Two cheeks on a model rover's deck hold the pin on which its antenna tilts.

Datum: the pin's axis.
- The pin is 3 mm beech, 6 mm long, and spans both cheeks. It must not turn in them.
- Between the cheeks a 2 mm plate swings on the pin, 72° one way and 22° the other, with up to 16 N mm of friction. The cheeks' middles are 2.2 mm to either side of that plate's middle, and they must not rub on it.
- A base plate's top is 5 mm below the pin. Base and deck are 2 mm each, and both have a mortise for each cheek, 4.94 mm long and 2.1 mm wide, centred under the pin. A nib in the middle of each of its walls stands 0.14 mm proud and crushes on the tenon.
- Push fit, no glue; sheets vary by 0.1 mm.
- Two per rover, so 60,000 a year.

At 2.2 mm between middles, cheeks of 2 mm leave 0.2 mm beside the swinging plate, and still 0.1 mm when both sheets are 0.1 mm too thick. Plywood of that thickness, cut by laser, suits a part that only holds a pin.

The head is a disc of 4.5 mm radius, which leaves 3 mm of wood round the pin. Below it the cheek spreads to 9 mm, so it stands on the base with a shoulder on each side of the 5 mm tenon. The tenon is 4 mm long and passes through base and deck, so it pins the base down as well.

The friction tries to turn the pin with 8 N mm in each cheek. The hole is therefore 2.98 mm with three nibs that reach 0.13 mm inside the pin's outline. They crush on the pin, as basswood is softer than beech. Whether that always outholds the moving joint is to be tested.

CAD program (FreeCAD, mm):

```python
"""Antenna cheek."""

import math
import FreeCAD as App
import Part
from FreeCAD import Vector

T = 2  # basswood ply
NIB_WIDTH = 0.8
LEAD_IN = 0.3  # on tabs, pins and bores
PIN = 3  # wooden pivot pins
SEAT_GRIP, SEAT_NIBS, SEAT_BITE = 0.02, (0, 120, 240), 0.13  # a round seat is this much under size, and its nibs crush so deep


def step(point, angle, along, across=0):
    """The point that lies so far along a direction, and so far to its left."""
    c, s = math.cos(math.radians(angle)), math.sin(math.radians(angle))
    return point[0] + along * c - across * s, point[1] + along * s + across * c


DECK_Z = 61
ANTENNA_PIVOT = (18, 68)
ANTENNA_R = 4.5
ANTENNA_FOOT = (-2.5, 2.5)


def outline(points):
    corners = [Vector(x, y, 0) for x, y in points]
    return Part.Face(Part.makePolygon(corners + corners[:1])).extrude(Vector(0, 0, T))


def flipped(points):
    return [(-x, y) for x, y in reversed(points)]


def both_halves(points):
    return points + [p for p in flipped(points) if p[0]]


def tenon(xs, ys):
    """A tab with its corners eased; it starts inside its plate."""
    return octagon(abs(xs[1] - xs[0]), abs(ys[1] - ys[0]), LEAD_IN, (sum(xs) / 2, sum(ys) / 2))


def disc(at, radius):
    return Part.makeCylinder(radius, T, Vector(at[0], at[1], 0))


def pin_seats(plate, diameter, *places, nibs=SEAT_NIBS):
    """Round holes whose nibs crush on a pin, peg or shaft."""
    for at in places or [(0, 0)]:
        hole = disc(at, (diameter - SEAT_GRIP) / 2)
        for nib in nibs:
            hole = hole.cut(disc(step(at, nib, diameter / 2 - SEAT_BITE + NIB_WIDTH / 2), NIB_WIDTH / 2))
        plate = plate.cut(hole)
    return plate


def eight_corners(width, height, corner):
    x, y = width / 2, height / 2
    return both_halves([(x - corner, -y), (x, corner - y), (x, y - corner), (x - corner, y)])


def octagon(width, height, corner, at=(0, 0)):
    return outline([(x + at[0], y + at[1]) for x, y in eight_corners(width, height, corner)])


base = DECK_Z + T - ANTENNA_PIVOT[1]
# the seam of the round end is turned down into the foot
piece = disc((0, 0), ANTENNA_R).rotated(Vector(0, 0, 0), Vector(0, 0, 1), -90)
piece = piece.multiFuse([
    outline(both_halves([(ANTENNA_R, base), (ANTENNA_R - 1, -2)])),
    tenon(ANTENNA_FOOT, (base - 2 * T, base + 1)),
]).removeSplitter()
piece = pin_seats(piece, PIN)

result = piece
Part.show(result)
```
